Job: centre the shaft end of a size 130 motor in a toy car's wooden motor box, so that its worm keeps its distance from the worm wheel above.

Datum: the motor's axis and this plate's middle plane.

- Motor nose: 6.15 mm across, 1.7 mm long. It starts at the can's face, 1.8 mm ahead of the plane.
- The worm, 6 mm across, is already pressed on the shaft when the plate goes on over it. It starts 2.2 mm behind the plane.
- Worm wheel: 24.5 mm across and 1.5 mm wide, in line with the motor. Its axis lies 14.35 mm above and 10.7 mm behind the datum. It must turn clear.
- Walls: inner faces 20.6 mm apart, each with an upright slot of 6.92 x 2.92 mm at axis height.
- Deck 7.8 mm below, shelf 7.8 mm above.
- Gear forces are a few newtons at most.

Volume is 50,000 a year, for assembly by children without glue.

One round hole does two jobs. At 6.35 mm it centres the 6.15 mm nose with 0.1 mm all round, and it lets the 6 mm worm through, so the worm can be pressed on beforehand.

The plate is 3 mm plywood, laser cut. Its rear face then lies 0.7 mm ahead of the worm. It fills the box at 20.6 x 15.6 mm and is held by a slit 7 mm tab in each wall.

The worm wheel's rim dips about 1.5 mm below the plate's top edge at that rear face. A notch 2 mm deep and 7 mm wide in the top edge clears it. Between notch and hole 2.6 mm of wood is left, enough for a few newtons.

The part in CadQuery (millimetres):

```python
"""Motor rear plate. The origin is the middle of its lower edge on the front face: 7.8 below the motor's axis and 1.5 ahead of the middle plane. y points up, z to the rear."""

import cadquery as cq

PLY = 3  # a pale plywood such as basswood; set to each batch's measured thickness, which all slots follow
KERF = 0.15  # a slit is one pass of the beam
PLATE_TAB = 7
TAB_LEAD = 0.3  # chamfer on a tab's corners
SLIT_ROOT = 1.5  # slits reach this far into the plate, so that a tab's fingers spring
TAB_SLITS = (-1.3, 1.3)
BOX_GAP = 20.6
BOX_H = 15.6
MOTOR_H = BOX_H / 2
GEAR_NOTCH_W, GEAR_NOTCH_DEPTH = 7, 2  # depth in the rear plate
BOSS_PLAY = 0.2
NOSE_D = 6.15

tabs = (
    cq.Workplane("XY")
    .box(BOX_GAP + 2 * PLY, PLATE_TAB, PLY, centered=(True, True, False))
    .edges("|Z")
    .chamfer(TAB_LEAD)
    .translate((0, MOTOR_H, 0))
)

# room for the worm wheel
gear_notch = (
    cq.Workplane("XY")
    .box(GEAR_NOTCH_W, 2 * GEAR_NOTCH_DEPTH, PLY, centered=(True, True, False))
    .edges("|Z")
    .fillet(1)
    .translate((0, BOX_H, 0))
)

slit_x = (BOX_GAP + PLY - SLIT_ROOT) / 2
slits = [(side * slit_x, MOTOR_H + at) for side in (-1, 1) for at in TAB_SLITS]

plate = (
    cq.Workplane("XY")
    .box(BOX_GAP, BOX_H, PLY, centered=(True, False, False))
    .union(tabs)
    .cut(cq.Workplane("XY").center(0, MOTOR_H).circle((NOSE_D + BOSS_PLAY) / 2).extrude(PLY))  # centres the 130 motor's nose
    .cut(gear_notch)
    .cut(cq.Workplane("XY").pushPoints(slits).rect(SLIT_ROOT + PLY + KERF, KERF).extrude(PLY))
)

result = plate
```
